Design the housing of a three-jaw air gripper, 2,000 a year, at most 50 mm across. Heights run from the rear face, in mm.

- Rear: 26 H9 recess, 1.5 deep. On a 34 circle: M4 threads at 30°, 150°, 270°; M4 through-screws at 90°, 210°, 330°; 3 mm pins at 60°, 240°.
- Cylinder: 26 × 1.2 retaining ring from 1.5; cap gasket at 4.2–6.2; 25 bore; piston stops at 7.2 and 21.9, its 25.6 seal reaching 19.9. An 8 mm stem with an 8 × 1.5 O-ring carries a cam: three arms 5.6 wide, radius 9.5, underside at 26.5.
- Jaws at 30°, 150°, 270°, sliding 3: feet 11.4 wide, 10.4 at radius 3.5, at 28–33.5, necks 6.98. Each tips with 1.7 N m.
- Cover: 24.1 across, 35.5–37, M2.5 screws on a 17.5 circle at 90°, 210°, 330°.
- Two M5 ports; two round 4 mm piston switches.

Dry air, 0.6 MPa.

The switches need undercut grooves along the whole length. At 4,000 grooves a year I have them extruded, in 6061-T6, and machine the rest: turning from both ends, then milling. Hard anodising makes the bore and jaw slots fit to slide on.

The grooves set the diameter: 12.5 mm of bore radius, 1.8 mm of wall and 6.7 mm of groove give 42 mm.

The T-slots have 0.05 mm of play at neck and foot before coating, but 0.25 mm beside the foot, so only the neck guides sideways. Near the axis they narrow from 11.9 to 11 mm, which leaves 0.8 mm of wall beside the cover's threads.

The rear port opens into a 26 mm band. The piston seal passes it untouched at assembly, and a 20° cone leads it back into the bore. The front drilling starts at 20.25 mm, beyond the seal's travel. The M4 head recesses are 7.5 mm wide and open outward.

The model, in build123d:

```python
"""Body."""

from math import cos, radians, sin, tan
from build123d import *

body_d, body_l = 42, 37
front_chamfer, edge_break = 2.2, 0.3
jaw_count, first_jaw = 3, 30
jaw_angles = [first_jaw + 360 / jaw_count * k for k in range(jaw_count)]
first_recess = first_jaw + 180 / jaw_count
recess_angles = [first_recess + 360 / jaw_count * k for k in range(jaw_count)]
play = 0.05  # of the guides before anodising and phosphating, which leave 0.02
lead_angle = 20  # of the lead-ins for seals
mount_pcd = 34
mount_hole_d, recess_w, recess_depth = 4.5, 7.5, 10
mount_thread, mount_thread_depth, mount_drill_depth = 4, 6, 8
pin_d, pin_depth, pin_angle, pin_slot_l = 3, 3, 240, 5
spigot_d, spigot_depth = 26, 1.5  # H9 centring recess
groove_d, groove_depth, groove_mouth, groove_seat_blend, groove_blend = 4.4, 6.7, 3.4, 2, 0.45
groove_relief_w, groove_relief_depth, groove_spread = 5.8, 1.3, 54
groove_angles = [recess_angles[-1] + side * groove_spread / 2 for side in (-1, 1)]
open_port, close_port = (110, 8), (67.5, 21)
port_thread, spot_d, spot_depth = 5, 11, 0.8
port_thread_depth, port_drill_depth, passage_d = 4.5, 5.8, 1.5
bore_d, rod_d = 25, 8
ring_t, ring_groove_d, ring_groove_w = 1.2, 27.2, 1.3  # DIN 472, 26 x 1.2
ring_top = spigot_depth + ring_groove_w
cap_z, cap_t = spigot_depth + ring_t, 4.5
cap_front = cap_z + cap_t
lead_l = (spigot_d - bore_d) / 2 / tan(radians(lead_angle))
band_w, band_ramp_l = passage_d + 0.2, 0.9
band_z = open_port[1] - band_w / 2
stroke = 4.5
piston_boss_h = 1
piston_t = 8.2
piston_rear = cap_front + piston_boss_h
piston_front = piston_rear + piston_t
piston_end = piston_front + piston_boss_h
wall_z = piston_end + stroke
rod_groove = (10.4, 2)
rod_groove_z = wall_z + 1.2
jaw_w = 7
jaw_z = 28
neck_w = jaw_w - 0.02  # the middle of h9
guide_w = neck_w + play
foot_w = 11.4
foot_h = 5.5
foot_gap = 0.25
foot_top = jaw_z + foot_h
flare_r = 10
throat_r, throat_w = 5, 11  # the T-slots narrow where they pass the plate's screws
plate_t = 1.5
plate_recess_d = 24.6
plate_z = body_l - plate_t
screw_pcd = 17.5
screw_d = 2.5
screw_thread_depth, screw_drill_depth = 5.3, 6.2
cam_h = 4.2
cam_top = plate_z - 0.3 - stroke
cam_z = cam_top - cam_h
pocket_d, pocket_z, pocket_end_r = 10.5, cam_z - 0.3, 8.5
pitch = {2.5: 0.45, 3: 0.5, 4: 0.7, 5: 0.8}
sink = {2.5: 2.8, 3: 3.5, 4: 4.5, 5: 6}
tap_drill = {d: round(d - p, 2) for d, p in pitch.items()}
drill_point = 140
BASE = (Align.CENTER, Align.CENTER, Align.MIN)
FROM_LEFT = (Align.MIN, Align.CENTER)


def polar(r, angle):
    return r * cos(radians(angle)), r * sin(radians(angle))


def point_l(d):
    """Length of a drill's point."""
    return d / 2 / tan(radians(drill_point / 2))


def port_plane(port):
    """The floor of a port's spot face, with z outward."""
    angle, z = port
    return Plane(origin=(*polar(body_d / 2 - spot_depth, angle), z), x_dir=(0, 0, 1), z_dir=(*polar(1, angle), 0))


def turned(*outline):
    """The half section of a round piece, from (radius, Z) corners."""
    with BuildSketch(Plane.XZ) as section:
        Polygon(*outline, align=None)
    return section.sketch


def tapped_hole(d, thread_depth, drill_depth):
    """What a blind tapped hole takes away, from Z = 0 downward."""
    core = tap_drill[d] / 2
    with BuildPart() as hole:
        revolve(turned((0, 0), (sink[d] / 2, 0), (d / 2, (d - sink[d]) / 2), (d / 2, -thread_depth), (core, -thread_depth),
                       (core, -drill_depth), (0, -drill_depth - point_l(2 * core))), Axis.Z)
    return hole.part


def switch_groove():
    """Section of the switch groove on +X: a round seat, a narrow mouth and a wider relief."""
    centre, relief = body_d / 2 - groove_depth + groove_d / 2, body_d / 2 - groove_relief_depth
    with BuildSketch() as groove:
        with Locations((centre, 0)):
            Circle(groove_d / 2)
            Rectangle(groove_depth, groove_mouth, align=FROM_LEFT)
        with Locations((relief, 0)):
            Rectangle(groove_depth, groove_relief_w, align=FROM_LEFT)
        fillet(groove.vertices().filter_by_position(Axis.X, centre, centre + groove_d / 2), groove_seat_blend)
        fillet(groove.vertices().filter_by_position(Axis.X, relief, relief), groove_blend)
    return groove.sketch


def both_sides(half):
    return [(x, -y) for x, y in half] + half[::-1]


def t_slot_outline(end):
    """Corners of the body's T-slot on its +Y side, from the axis out to the radius end."""
    return [(0, throat_w / 2), (throat_r, throat_w / 2), (flare_r, foot_w / 2 + foot_gap), (end, foot_w / 2 + foot_gap)]


def bore_outline():
    """Corners (radius, Z) of the cylinder from the ring groove inward: lead-in, seat of the cap, port band, lead-in."""
    wide, bore = spigot_d / 2, bore_d / 2
    return [(wide, ring_top), (bore, ring_top + lead_l), (bore, band_z - band_ramp_l), (wide, band_z), (wide, band_z + band_w), (bore, band_z + band_w + lead_l)]


r, groove = body_d / 2, switch_groove()
rod_groove_top = rod_groove_z + rod_groove[1]
plate_hole = tapped_hole(screw_d, screw_thread_depth, screw_drill_depth)
mount_hole = tapped_hole(mount_thread, mount_thread_depth, mount_drill_depth)
port_hole = tapped_hole(port_thread, port_thread_depth, port_drill_depth)
with BuildPart() as body:
    # Barrel with centring recess, ring groove, cap seat, port band, bore, rod guide, cam pocket and plate recess
    revolve(turned(
        (spigot_d / 2 + edge_break, 0), (r - edge_break, 0), (r, edge_break), (r, body_l - front_chamfer), (r - front_chamfer, body_l),
        (plate_recess_d / 2, body_l), (plate_recess_d / 2, plate_z),
        (pocket_d / 2 + edge_break, plate_z), (pocket_d / 2, plate_z - edge_break), (pocket_d / 2, pocket_z),
        (rod_d / 2 + edge_break, pocket_z), (rod_d / 2, pocket_z - edge_break),
        (rod_d / 2, rod_groove_top), (rod_groove[0] / 2, rod_groove_top), (rod_groove[0] / 2, rod_groove_z), (rod_d / 2, rod_groove_z),
        (rod_d / 2, wall_z), (bore_d / 2, wall_z), *bore_outline()[::-1],
        (ring_groove_d / 2, ring_top), (ring_groove_d / 2, spigot_depth), (spigot_d / 2, spigot_depth),
        (spigot_d / 2, edge_break)), Axis.Z)
    # Switch grooves
    with BuildSketch():
        with Locations(*[Rot(0, 0, a) for a in groove_angles]):
            add(groove)
    extrude(amount=body_l, mode=Mode.SUBTRACT)
    # T-slots: the neck guides the jaw sideways, floor and lips hold its foot
    with BuildSketch(Plane.XY.offset(jaw_z - play / 2)):
        with PolarLocations(0, jaw_count, first_jaw):
            Rectangle(body_d, guide_w, align=FROM_LEFT)
    extrude(amount=body_l, mode=Mode.SUBTRACT)
    with BuildSketch(Plane.XY.offset(jaw_z - play / 2)):
        with PolarLocations(0, jaw_count, first_jaw):
            Polygon(*both_sides(t_slot_outline(body_d)), align=None)
    extrude(amount=foot_h + play, mode=Mode.SUBTRACT)
    # The lips' lower edges clear the corner that the grinding wheel leaves on the jaws
    with BuildSketch(*[Plane.YZ.rotated((0, 0, a)) for a in jaw_angles]):
        with Locations((0, foot_top + play / 2)):
            Trapezoid(guide_w + 2 * edge_break, edge_break, 45, align=(Align.CENTER, Align.MIN))
    extrude(amount=r, mode=Mode.SUBTRACT)
    # Room for the cam's arms under the jaws
    with BuildSketch(Plane.XY.offset(pocket_z)):
        with PolarLocations(pocket_end_r / 2, jaw_count, first_jaw):
            SlotCenterToCenter(pocket_end_r, guide_w)
    extrude(amount=jaw_z - pocket_z, mode=Mode.SUBTRACT)
    # Recesses for the heads of the mounting screws, open to the outside, and their through holes
    with BuildSketch(Plane.XY.offset(body_l - recess_depth)):
        with PolarLocations(mount_pcd / 2 + recess_w / 2, jaw_count, first_recess):
            SlotCenterToCenter(recess_w, recess_w)
    extrude(amount=recess_depth, mode=Mode.SUBTRACT)
    with Locations(Plane.XY.rotated((180, 0, 0))):
        with PolarLocations(mount_pcd / 2, jaw_count, -first_recess):
            CounterSinkHole(mount_hole_d / 2, mount_hole_d / 2 + edge_break, body_l, 90)
    rims = [e for e in body.edges().filter_by_position(Axis.Z, body_l, body_l)
            if min((e.center() - Vector(*polar(mount_pcd / 2, a), body_l)).length for a in recess_angles) < recess_w / 2 + 0.3]
    chamfer(rims, edge_break)
    # Threads for the centre plate
    with Locations(Plane.XY.offset(plate_z)):
        with PolarLocations(screw_pcd / 2, jaw_count, first_recess):
            add(plate_hole, mode=Mode.SUBTRACT)
    # Rear face: mounting threads, pin hole and locating slot
    with PolarLocations(mount_pcd / 2, jaw_count, first_jaw):
        add(mount_hole, rotation=(180, 0, 0), mode=Mode.SUBTRACT)
    with BuildSketch():
        with PolarLocations(mount_pcd / 2, 1, pin_angle):
            Circle(pin_d / 2)
        with PolarLocations(mount_pcd / 2, 1, pin_angle + 180):
            SlotOverall(pin_slot_l, pin_d)
    extrude(amount=pin_depth, mode=Mode.SUBTRACT)
    chamfer(body.edges(Select.LAST).group_by(Axis.Z)[0], edge_break)
    # Ports: spot face, thread and the drilling into the bore
    with Locations(port_plane(open_port), port_plane(close_port)):
        Cylinder(spot_d / 2, 2 * spot_depth, align=BASE, mode=Mode.SUBTRACT)
        add(port_hole, mode=Mode.SUBTRACT)
        Hole(passage_d / 2, r - bore_d / 2, mode=Mode.SUBTRACT)

result = body.part
```
